A long upright hydraulic cylinder stands on its base in a lift mast, and near its top something must fill the space between its 92 mm tube and a cross tie, so that it can be strapped back without bending. The tube's axis is 83 mm from the face of the tie, which is 100 mm high; an M8 U-bolt passes round the tube at the tie's mid-height, its legs 100 mm apart. The base carries the lifting force, which leaves less than 0.5 kN of sway here. We need 60 a year.

The gap from tube to tie is 83 - 46 = 37 mm, and a plain block of that depth fills it. It is sawn from S355 bar and welded to the tie; with so little load, a machined cradle would add work and no function.

The face toward the tube stays flat. The tube touches it along a short line, the U-bolt pulls it there, and small errors in the tube's position sideways do no harm.

At 60 mm wide, the block leaves 16 mm to each leg of the U-bolt, which gives room for the weld. It is 20 mm high and centred on the U-bolt, so tightening the nuts clamps the tube straight back and does not tilt it.

CAD program (build123d, mm):

```python
"""Cylinder saddle."""

from build123d import *

def pair(half, centre=0):
    return (centre - half, centre + half)


HEAVY = 20
RAIL_X = -780
RAIL_W = 180
STAGE_SHIFT = 24
INNER_X = RAIL_X - 2 * STAGE_SHIFT
INNER_BACK = INNER_X + RAIL_W / 2
SHEAVE_R = 61
LUG_HOLE = 22
FREE_X = INNER_BACK - LUG_HOLE - SHEAVE_R
FREE_CYL = dict(bore=80, tube=92, rod=70, flange=124, circle=108, screws=6, spigot=24)


def slab(corners, thick, plane=Plane.XY, mode=Mode.ADD):
    """Extrudes an outline of (u, v) or (u, v, corner radius) from the plane."""
    with BuildSketch() as sketch:
        Polygon(*[c[:2] for c in corners], align=None)
        for u, v, r in (c for c in corners if len(c) == 3 and c[2]):
            fillet(sketch.vertices().sort_by_distance((u, v, 0))[0], r)
    extrude(plane * sketch.sketch, amount=thick, dir=plane.z_dir, mode=mode)


def rect(u0, u1, v0, v1, r=0):
    return [(u0, v0, r), (u1, v0, r), (u1, v1, r), (u0, v1, r)]


def block(x0, x1, y0, y1, z0, z1, r=0, mode=Mode.ADD):
    slab(rect(x0, x1, y0, y1, r), z1 - z0, Plane.XY.offset(z0), mode)


with BuildPart() as saddle:
    block(FREE_CYL["tube"] / 2, INNER_BACK - FREE_X, -30, 30, *pair(HEAVY / 2))

result = saddle.part
```
